Inside a robot's hollow roll joint, four thin 3.5 mm lead strands are coiled round a fixed 28 mm tube and must be kept off a bore that spins at about 2,450 rpm. The datum is the face where the reducer meets the forearm. Behind it the surrounding bores are at least 50 mm across, and a fixed collar begins 148 mm back. Ahead of it the forearm has a recess of 58 mm, 3 mm deep, with a 54 mm bore beyond. The liner turns with the forearm, 190 degrees each way about the tube, and the coil's mean radius opens to about 20.4 mm. At the front, two 8 mm lead jackets must be held 18.25 mm from the axis and 55 degrees apart. Everything is greased. We build 300 joints a year.

Strands rub on this part at every roll, so I choose acetal, which slides well and does not cut insulation. It is turned from tube.

The bore follows from the coil: 20.4 + 1.75 = 22.15 mm to the outside of a strand, so 45 mm leaves a little room. The outside is 48 mm, which gives a 1.5 mm wall and 1 mm of air to the spinning 50 mm bore. The barrel reaches 147 mm back and stops 1 mm short of the fixed collar.

At the front a 58.1 mm flange, 3 mm thick, presses into the forearm's recess. The reducer's face then traps it there, so it needs no screws.

A 4 mm web closes the front end down to 29 mm, half a millimetre clear of the tube all round. Two notches 8 mm wide are milled in it, open to the bore, so that the jackets can be laid in from the middle. They hold the leads where the loose strands begin.

CAD program (build123d, mm):

```python
"""Roll liner. Its rear end is z = 0 and +z points ahead; the face where the reducer meets the forearm lies at z = 147."""

import math
from typing import NamedTuple
from build123d import *

PITCH = {3: 0.5, 4: 0.7, 5: 0.8, 6: 1.0, 8: 1.25, 10: 1.5, 12: 1.75, 14: 2.0, 20: 1.5, 25: 1.5}  # M20 and M25 are the fine threads of glands
LEAD_IN = 0.5
STOCK = 2.5  # machining allowance on castings


def sign(side):
    return 1 if side[0] == "+" else -1


def spot(side, level, point=(0, 0)):
    u, v = point
    return Vector({"X": (level, u, v), "Y": (u, level, v), "Z": (u, v, level)}[side[-1]])


def way(side):
    return spot(side, sign(side))


def polar(radius, angle, centre=(0, 0)):
    return (centre[0] + radius * math.cos(math.radians(angle)), centre[1] + radius * math.sin(math.radians(angle)))


def turned(points, angle):
    c, s = polar(1, angle)
    return [(u * c - v * s, u * s + v * c, *rest) for u, v, *rest in points]


def rounded(corners, radius=0, grow=0):
    """The circles that round a polygon given anticlockwise; a corner may carry its own radius."""
    circles = []
    for k, (u, v, *own) in enumerate(corners):
        here = Vector(u, v)
        come = (here - Vector(*corners[k - 1][:2])).normalized()
        go = (Vector(*corners[(k + 1) % len(corners)][:2]) - here).normalized()
        turn = 1 if come.cross(go).Z > 0 else -1
        r = own[0] if own else radius
        r = turn * max(r + turn * grow, 1.5) if r else 0
        centre = here + Vector(come.Y + go.Y, -come.X - go.X) * ((grow - r) / (1 + come.dot(go)))
        circles.append((centre.X, centre.Y, r))
    return circles


class Bore(NamedTuple):
    """A round seat from its mouth to its floor, with a lead-in."""
    side: str
    centre: tuple
    d: float
    mouth: float
    floor: float
    lead: float = LEAD_IN


class Facing(NamedTuple):
    """A flat, milled inside an outline of circles, from "height" above its level."""
    side: str
    level: float
    circles: list
    height: float = STOCK + 1


class Turned(NamedTuple):
    """A round piece about z: its outside and its inside as steps (diameter, from, to)."""
    outside: list
    inside: list = ()
    edge: float = LEAD_IN


CENTRE = (0, 0)
CONDUIT = 28
ROLL_SEAT = 215
ROLL_OUTPUT = (110, 41)
PASSAGE = 45
WRIST_LEAD, LEAD_ANGLES = 8, (270, 215)  # the jackets' diameter, and the two leads' angles round the axis
LINER_START = 109
LEAD_R, LINER_LENGTH = (CONDUIT + PASSAGE) / 4, ROLL_SEAT + ROLL_OUTPUT[1] - LINER_START
ROLL_LINER = Turned([(48, 0, LINER_LENGTH), (58.1, LINER_LENGTH, LINER_LENGTH + 3)], [(PASSAGE, 0, LINER_LENGTH - 1), (CONDUIT + 1, LINER_LENGTH - 1, LINER_LENGTH + 3)])
LEAD_NOTCHES = [turned([(CONDUIT / 2 - 1, 0, WRIST_LEAD / 2), (LEAD_R, 0, WRIST_LEAD / 2)], angle) for angle in LEAD_ANGLES]


def across(axis, level):
    """The sketch plane square to an axis."""
    return {"X": Plane.YZ.offset(level), "Y": Plane.XZ.offset(-level), "Z": Plane.XY.offset(level)}[axis[-1]]


def place(side, level, point=CENTRE, turn=0):
    """Sets a piece's origin on a point, with its z axis toward a side."""
    return Plane(spot(side, level, point), spot(side, 0, polar(1, turn)), way(side)).location


def tangents(circles):
    """For each circle, the outward normal of the straight that leaves it for the next."""
    normals = []
    for (u0, v0, r0), (u1, v1, r1) in zip(circles, [*circles[1:], circles[0]]):
        run = Vector(u1 - u0, v1 - v0)
        lean = (r0 - r1) / run.length
        normals.append(run.normalized() * lean + Vector(run.Y, -run.X).normalized() * math.sqrt(1 - lean**2))
    return normals


def wrap(circles, grow=0):
    """A sketch drawn tight round circles (u, v, r), anticlockwise; a negative r is a hollow, no r a corner."""
    circles = [(u, v, (r[0] if r else 0) + grow) for u, v, *r in circles]
    if len(circles) == 1:
        return Face(Wire.make_circle(circles[0][2], Plane((*circles[0][:2], 0))))
    normals, edges = tangents(circles), []
    for k, (u, v, r) in enumerate(circles):
        centre, come, go, (u1, v1, r1) = Vector(u, v), normals[k - 1], normals[k], circles[(k + 1) % len(circles)]
        if r:
            sweep = math.degrees(math.atan2(come.cross(go).Z, come.dot(go))) % math.copysign(360, r)
            edges.append(Edge.make_three_point_arc(centre + come * r, centre + come.rotate(Axis.Z, sweep / 2) * r, centre + go * r))
        edges.append(Edge.make_line(centre + go * r, Vector(u1, v1) + go * r1))
    return Face(Wire(edges))


def disc(diameter, centre=CENTRE):
    return wrap([(*centre, diameter / 2)])


def prism(sketch, axis, start, end, draft=0, mode=Mode.ADD):
    """Extrudes a sketch, or several, along an axis from one level to another."""
    along = spot(axis, end - start)
    faces = [across(axis, start) * face for face in (sketch if isinstance(sketch, list) else sketch.faces())]
    return extrude([face if face.normal_at().dot(along) > 0 else -face for face in faces], along.length, taper=draft, mode=mode)


def cut(sketch, axis, start, end, draft=0):
    return prism(sketch, axis, start, end, draft, Mode.SUBTRACT)


def spin(profile, side="+Z", centre=CENTRE, mode=Mode.ADD):
    """Revolves a profile of (radius, level[, corner radius]) about an axis through a centre."""
    axis = "+" + side[-1]
    section = place(axis, 0, centre) * (Plane.XZ * wrap(rounded(profile) if any(len(p) > 2 for p in profile) else profile))
    return revolve(section, Axis(spot(axis, 0, centre), way(axis)), mode=mode)


def contour(steps, edge, outside):
    """The (radius, z) line along steps, with its corners chamfered."""
    out, line = 1 if outside else -1, []
    for k, (d, z0, z1) in enumerate(steps):
        for z, other, inward in ((z0, k - 1, 1), (z1, k + 1, -1)):
            drop = out * (d - steps[other][0]) / 2 if 0 <= other < len(steps) else edge * 2
            size = min(edge, drop / 2) if drop > 0 else 0
            line += [(d / 2 - out * size, z), (d / 2, z + inward * size)][::inward] if size else [(d / 2, z)]
    return line


def turn(piece):
    """Revolves a turned piece about z."""
    outside = contour(piece.outside, piece.edge, True)
    inside = contour(piece.inside, piece.edge, False) or [(0, outside[0][1]), (0, outside[-1][1])]
    spin(outside + inside[::-1])


def machine(*features):
    """Cuts facings, bores and holes."""
    for f in features:
        out = sign(f.side)
        if isinstance(f, Facing):
            cut(wrap(f.circles), f.side, f.level, f.level + out * f.height)
        elif isinstance(f, Bore):
            r = f.d / 2
            mouth = [(r, f.mouth - out * f.lead), (r + f.lead, f.mouth)] if f.lead else [(r, f.mouth)]
            spin([(0, f.floor), (r, f.floor), *mouth, (0, f.mouth)], f.side, f.centre, Mode.SUBTRACT)
        else:
            steps = [(f.d, f.thread or f.depth), *([f.sink] if f.sink else []), *([(tap_drill(f.d), f.depth)] if 0 < f.thread < f.depth else [])]
            for d, depth in steps:
                cut([disc(d, p) for p in f.points], f.side, f.level, f.level - out * depth)
            for p in f.points if f.lead else ():
                spin([(0, f.level), (f.d / 2 + f.lead, f.level), (f.d / 2 - 1, f.level - out * (f.lead + 1)), (0, f.level - out * (f.lead + 1))], f.side, p, Mode.SUBTRACT)
            for p in f.points if f.pointed else ():
                floor, last = f.level - out * f.depth, steps[-1][0]
                spin([(0, floor), (last / 2, floor), (0, floor - out * 0.3 * last)], f.side, p, Mode.SUBTRACT)


def tap_drill(size):
    return round(size - PITCH[size] + 0.01, 1)


def turned_piece(piece, *features):
    with BuildPart() as part:
        turn(piece)
        machine(*features)
    return part.part


def lead_notches(piece):
    """Where the wrist leads pass the front end of a piece."""
    end = piece.outside[-1][2]
    return [Facing("+Z", piece.inside[-1][1], circles, end - piece.inside[-1][1]) for circles in LEAD_NOTCHES]


result = turned_piece(ROLL_LINER, *lead_notches(ROLL_LINER))
```
